A pterodactyl toy needs a long, backswept head crest that cannot hurt a child who falls on it; 500,000 are made a year. It sits on the head's saddle, a curve that rises from x 6, z 120 to x 28.5, z 126.7 (x toward the beak from the neck's axis, z up from the tail tip), where an oval peg of 4.2 × 3.6 mm stands about 9 mm out, pointing backward and 35 degrees up from x 18.5, z 121.2, and narrowing to four fifths at its end. The saddle falls away by 1.2 degrees to either side, and from x 24.5 to its front end the brow crosses it and stands up to 0.6 mm above it. The crest carries no load but a child's pull, and has to stay below z 180.

A crest is the first thing to hit a face or the floor. Moulded TPE bends out of the way, and its tip stays blunt: about 5.5 × 4.8 mm, closed by a dome.

It sweeps back and up from the saddle to about z 150, well below the limit. Near the head it is 9 to 10 mm thick, and it thins steadily toward the tip. Shallow flutes run along it and fade out on the way.

The underside follows the saddle's curve with a 0.05 mm gap in the middle. It is straight across, so the gap grows to about 0.15 mm at the sides. From x 24.5 forward it is hollowed to the brow's shape, about 0.6 mm at the deepest, so that 0.05 mm stays free there too. Cut to the saddle's curve alone, it would overlap the brow by up to about 0.6 mm, and the crest would not seat. A socket takes the peg with a gap of 0.05 mm all round, which leaves room for cement. The peg sets the crest's direction, and its sides add to the glued area that resists a pull.

The tool parts down the crest's middle plane, and a slide along the peg's direction cores the socket. The gate is at the foot.

The model, in build123d:

```python
"""Crest."""

import math
from functools import cache
from build123d import *

SEAM = 0.05
SADDLE = ((6, 120), (11.5, 120.2), (16.5, 121.6), (21.5, 124.2), (28.5, 126.7))
BROW = [(21.8, 118.5, 1.6, 8.9), (22.8, 121.3, 2.3, 9.1), (24.7, 123.3, 1.9, 8.6), (27, 124.4, 2.6, 8.8), (29.6, 124.7, 2.1, 8.4), (32, 124, 2.6, 8.6), (34.3, 122.4, 1.9, 8.1), (36, 120.3, 2.2, 8.4), (36.8, 117.8, 1.5, 8.1)]  # the head's: x, z, radius, half width
CREST = [(31, 126.3, 13, 114.5, 4.4), (24, 129, 7.8, 118.6, 4.9), (15.5, 131, 4.3, 122, 4.6), (7.3, 133, -1, 125, 3.9), (-1.5, 136.2, -6.5, 129, 3.3), (-9.8, 140.9, -13, 134, 2.8), (-16, 145.2, -19.5, 139.5, 2.6), (-20.2, 148.6, -24.2, 144.8, 2.4)]
TENON_AT, TENON, TENON_L = (18.5, 121.2), (2.1, 1.8), 9
NAPE_SLOPE = 35
X, Y, Z = Vector(1, 0, 0), Vector(0, 1, 0), Vector(0, 0, 1)


def turned(angle, radius=1.0):
    return radius * math.cos(math.radians(angle)), radius * math.sin(math.radians(angle))


def between(rows, steps, k, t):
    """The row at t (0 to 1) from row k to the next, on curves that pass through the rows and never overshoot them."""
    def rate(i):
        i = min(max(i, 0), len(steps) - 1)
        return [(b - a) / steps[i] for a, b in zip(rows[i], rows[i + 1])]

    def slope(i):
        return [2 * p * q / (p + q) if p * q > 0 else 0 for p, q in zip(rate(i - 1), rate(i))]

    return tuple((1 + 2 * t) * (1 - t) ** 2 * a + t * t * (3 - 2 * t) * b + steps[k] * t * (1 - t) * ((1 - t) * p - t * q)
                 for a, b, p, q in zip(rows[k], rows[k + 1], slope(k), slope(k + 1)))


def flow(rows, pitch, placed):
    """More rows, about pitch apart as measured on the first columns."""
    steps = [math.dist(a[:placed], b[:placed]) for a, b in zip(rows, rows[1:])]
    counts = [max(round(step / pitch), 1) for step in steps]
    return [between(rows, steps, k, i / n) for k, n in enumerate(counts) for i in range(n)] + [tuple(rows[-1])]


def oval(centre, a, b, b_other=None, full=2, full_other=None, count=16, flute=0):
    """A ring of points: half axes a and b (b_other on the far side of a). Fullness 2 is an ellipse, 4 nearly square."""
    points = []
    for k in range(count):
        c, s = turned(67.5 + 360 * k / count)
        n, side = (full, b) if s >= 0 or b_other is None else (full_other or full, -b_other)
        r = (abs(c) ** n + abs(s) ** n) ** (-1 / n)
        points.append(centre + a * r * c + side * r * s * (1 - flute * (k % 3 == 1)))
    return points


def middle(ring):
    return sum(ring, Vector()) / len(ring)


def graded(rings):
    """More rings wherever a step is much longer than the next: a loft through uneven steps bulges."""
    rows = [tuple(c for p in ring for c in p) for ring in rings]
    while True:
        steps = [math.dist(a, b) for a, b in zip(rows, rows[1:])]
        long = [k for k, step in enumerate(steps) if step > 2.2 * min(steps[max(k - 1, 0):k + 2])]
        if not long:
            return [[Vector(row[i:i + 3]) for i in range(0, len(row), 3)] for row in rows]
        rows = [new for k, row in enumerate(rows) for new in ([row, between(rows, steps, k, 0.5)] if k in long else [row])]


def heading(ring, k):
    return (ring[k + 1] - ring[k - 1]) * (2 / 3) - (ring[k + 2] - ring[k - 2]) / 12


def hoop(ring):
    """A closed curve through the ring. Its ends meet a hair off tangent, which keeps a loft from twisting in a bend."""
    hair = (ring[0] - middle(ring)) / 2000
    return Wire(Edge.make_spline([*ring, ring[0]], [heading(ring, 0) - hair, heading(ring, 0) + hair], parameters=list(range(len(ring) + 1)), scale=False))


def skin(rings, start=0, end=0, lift=None, curve=hoop):
    """A solid lofted through rings. start, end: depth of a dome that closes it. lift: y to add at each point."""
    def dome(ring, before, depth):
        centre, normal = middle(ring), (ring[0] - ring[len(ring) // 2]).cross(ring[len(ring) // 4] - ring[-len(ring) // 4]).normalized()
        way = normal if normal.dot(centre - middle(before)) > 0 else -normal
        wide, wider = (sum((p - middle(r)).length for p in r) for r in (ring, before))
        narrowing = min(max((wider / wide - 1) * depth / (centre - middle(before)).length, 0), 0.5)
        return [[centre + (p - centre) * c * (1 - narrowing * s) + way * depth * s for p in ring] for c, s in map(turned, (18, 34, 48, 60, 70, 78))] if depth else []

    def lifted(ring, flat):
        c = middle(ring)
        if flat:
            slope = Vector(lift(c + X * 0.5) - lift(c - X * 0.5), 0, lift(c + Z * 0.5) - lift(c - Z * 0.5))
        return [p + Y * (lift(c) + slope.dot(p - c) if flat else lift(p)) for p in ring]

    rings = graded([*dome(rings[0], rings[1], start)[::-1], *rings, *dome(rings[-1], rings[-2], end)])
    if lift:
        rings = [lifted(ring, k in (0, len(rings) - 1)) for k, ring in enumerate(rings)]
    return Solid.make_loft([curve(ring) for ring in rings])


def railed(rail, back, front, y=0, inset=0, **form):
    """The ring whose widest line runs between two points of the xz plane."""
    a, b = Vector(rail[0], y, rail[1]), Vector(rail[2], y, rail[3])
    half = (b - a) / 2
    return oval(a + half, half - half.normalized() * inset, Y * front, -Y * back, **form)


def strand(rows, pitch=3, full=2, **ends):
    """A limb along a path in the xz plane: rows of x, z, half width, half thickness along y."""
    rows, rings = flow(rows, pitch, 2), []
    for k, (x, z, w, h) in enumerate(rows):
        a, b = rows[max(k - 1, 0)], rows[min(k + 1, len(rows) - 1)]
        rings.append(oval(Vector(x, 0, z), Vector(a[1] - b[1], 0, b[0] - a[0]).normalized() * w, Y * h, full=full))
    return skin(rings, **{"start": rows[0][2], "end": rows[-1][2], **ends})


def outline(*runs):
    """A face in x and z, bounded by smooth runs of points; straight lines join one run to the next."""
    runs, edges = [[Vector(x, 0, z) for x, z in run] for run in runs], []
    for run, following in zip(runs, runs[1:] + runs[:1]):
        if len(run) > 1:
            edges.append(Edge.make_spline(run) if len(run) > 2 else Edge.make_line(*run))
        if (run[-1] - following[0]).length > 1e-6:
            edges.append(Edge.make_line(run[-1], following[0]))
    return Face(Wire(edges))


def through(face, y0, y1):
    return Solid.extrude(Pos(0, y0, 0) * face, Y * (y1 - y0))


def roofed(face, pitch):
    """The face drawn out to both sides, rising by that angle."""
    half = Solid.extrude(face, Vector(0, *turned(pitch, 15)))
    return half + half.mirror(Plane.XZ)


NAPE_WAY = Vector(turned(-NAPE_SLOPE)[0], 0, turned(-NAPE_SLOPE)[1])


def tenon(grow=0):
    start, up = Vector(TENON_AT[0], 0, TENON_AT[1]), NAPE_WAY.cross(Y)
    return skin([oval(start - NAPE_WAY * s, up * (TENON[0] * k + grow), Y * (TENON[1] * k + grow)) for s, k in flow([(-1, 1), (TENON_L, 0.8)], 1.2, 1)], end=1.2 + grow)


def over_saddle(drop=0, draft=0):
    face = Pos(0.6 * drop, 0, -drop) * outline([(-30, 120)], SADDLE, [(34, 129), (34, 155)], [(-30, 155)])
    return roofed(face, -draft) if draft else through(face, -15, 15)


@cache
def make_crest():
    rows = flow(CREST, 5, 4)
    with BuildPart() as part:
        add(skin([railed(row, row[4], row[4], count=32, flute=0.2 * (1 - k / len(rows))) for k, row in enumerate(rows)], end=2.7))
        add(over_saddle(-SEAM), mode=Mode.INTERSECT)
        add(tenon(SEAM), mode=Mode.SUBTRACT)
        add(strand([(x, z, w + SEAM, h + SEAM) for x, z, w, h in BROW], 1.5, 3.5), mode=Mode.SUBTRACT)  # the brow stands above the front of the saddle
    return part.part


result = make_crest()
```
